This is the small pulley on the motor that swivels a robot on its base. The motor stands upright, shaft down; measure everything from its mounting face. The shaft is 24 mm in diameter and ends at 50 mm, with a shoulder at 3.5, an 8 × 7 × 36 key centred at 28, and an M8 thread in its end.

The belt is an HTD type of 8 mm pitch, 12 mm wide, and runs between 41.5 and 53.5 mm. It drives a wheel of 45 teeth, which must turn at two thirds of the motor's speed. That wheel already guides the belt's lower edge.

Motor and pulley are lowered together through a 96 mm hole, and the motor then shifts up to 3 mm either way to set the belt. The chamber's floor is at 60 mm. Peak torque is 18 Nm, at up to 3,700 rpm, running dry.

Two thirds of the speed on a 45-tooth wheel means 30 teeth, and a rim of 75.0 mm. The teeth are 13.5 mm wide for the 12 mm belt. The wheel guards the lower edge, so one flange above the belt is enough. At 82 mm across it clears the 96 mm hole by 7 mm all round, more than the 3 mm shift.

A 40 mm hub reaches up to the shaft's shoulder. The bore's lower face lies 0.5 mm beyond the shaft's end, so a washer and M8 screw clamp the hub and not the shaft. A recess 4 mm deep takes the washer, 30 mm across and 3 mm thick, and keeps the screw's head off the floor. It must be a button head, 4.4 mm high, which ends at 57.9 mm; a cap head of 8 mm would reach 61.5 mm and strike the floor. The key bears lightly: 18 Nm / 12 mm = 1,500 N over 28 × 3 mm, 18 MPa.

It is C45, turned and broached, with its grooves milled. Tumbling takes off burrs that would cut the belt, and blackening protects it.

The part in CadQuery (millimetres):

```python
"""Swivel pinion. z = 0 is the lower end of its teeth, 54.5 mm below the motor's mounting face, and +z points down."""

import math
import cadquery as cq

LEAD_IN = 0.5

SWIVEL_PITCH = 8
PINION_TEETH = 30
KEY_W, KEY_H, KEY_DEPTH = 8, 7, 4  # DIN 6885: width, height, depth in the shaft

MOTOR_SHAFT = 24
MOTOR_REACH = 50

# the cords lie so far over the pulleys' rims
CORDS = 0.69
# depth, root radius, flank angle, tip radius
GROOVE_DEPTH, GROOVE_ROOT, GROOVE_FLANK, GROOVE_TIP = 3.6, 2.63, 7, 1.02

PINION_W = 13.5
PINION_DISH = 4
PINION_L = MOTOR_REACH - 3 + PINION_DISH
PINION_D = round(PINION_TEETH * SWIVEL_PITCH / math.pi - 2 * CORDS, 2)


def polar(r, angle):
    t = math.radians(angle)
    return cq.Vector(r * math.cos(t), r * math.sin(t))


def groove():
    """A pulley's groove on the +x side."""
    rim = PINION_D / 2
    along, across = polar(1, GROOVE_FLANK), polar(1, GROOVE_FLANK + 90)
    centre = cq.Vector(rim - GROOVE_DEPTH + GROOVE_ROOT, 0)
    foot = centre + across * GROOVE_ROOT
    beside = centre + across * (GROOVE_ROOT + GROOVE_TIP)
    straight = along * (math.sqrt((rim - GROOVE_TIP) ** 2 - beside.dot(across) ** 2) - beside.dot(along))
    flank_end = foot + straight
    tip = beside + straight
    tip_angle = math.degrees(math.atan2(tip.y, tip.x))
    root_mid = centre + polar(GROOVE_ROOT, (GROOVE_FLANK + 90 + 180) / 2)
    tip_mid = tip + polar(GROOVE_TIP, (GROOVE_FLANK - 90 + tip_angle) / 2)
    edge = polar(rim, tip_angle)
    return (
        cq.Workplane("XY")
        .moveTo(rim - GROOVE_DEPTH, 0)
        .threePointArc((root_mid.x, root_mid.y), (foot.x, foot.y))
        .lineTo(flank_end.x, flank_end.y)
        .threePointArc((tip_mid.x, tip_mid.y), (edge.x, edge.y))
        .lineTo(edge.x * 1.1, edge.y * 1.1)
        .lineTo(edge.x * 1.1, 0)
        .close()
        .extrude(-PINION_W)
        .mirror("XZ", union=True)
    )


# Hub, flange and toothed rim, with the square outside corners chamfered
c = LEAD_IN
hub, flange, rim = 40 / 2, 82 / 2, PINION_D / 2
bore, dish = (MOTOR_SHAFT + 0.02) / 2, 34 / 2
blank = (
    cq.Workplane("XZ")
    .polyline([
        (hub - c, -PINION_L), (hub, -PINION_L + c),
        (hub, -PINION_W - 2),
        (flange - c, -PINION_W - 2), (flange, -PINION_W - 2 + c),
        (flange, -PINION_W - c), (flange - c, -PINION_W),
        (rim, -PINION_W),
        (rim, -c), (rim - c, 0),
        (dish + c, 0), (dish, -c),
        (dish, -PINION_DISH),
        (bore + c, -PINION_DISH), (bore, -PINION_DISH - c),
        (bore, -PINION_L + c), (bore + c, -PINION_L),
    ])
    .close()
    .revolve(360, (0, 0, 0), (0, 1, 0))
)

# Width of a hub's keyway, and how far it reaches from the axis
key_reach = MOTOR_SHAFT / 2 - KEY_DEPTH + KEY_H + 0.3
keyway = cq.Workplane("XY").box(key_reach, KEY_W, 300, centered=(False, True, True))

gap = groove().val()
gaps = (
    cq.Workplane("XY")
    .polarArray(0, 0, 360, PINION_TEETH)
    .eachpoint(lambda loc: gap.moved(loc))
)

result = blank.cut(keyway).cut(gaps)
```
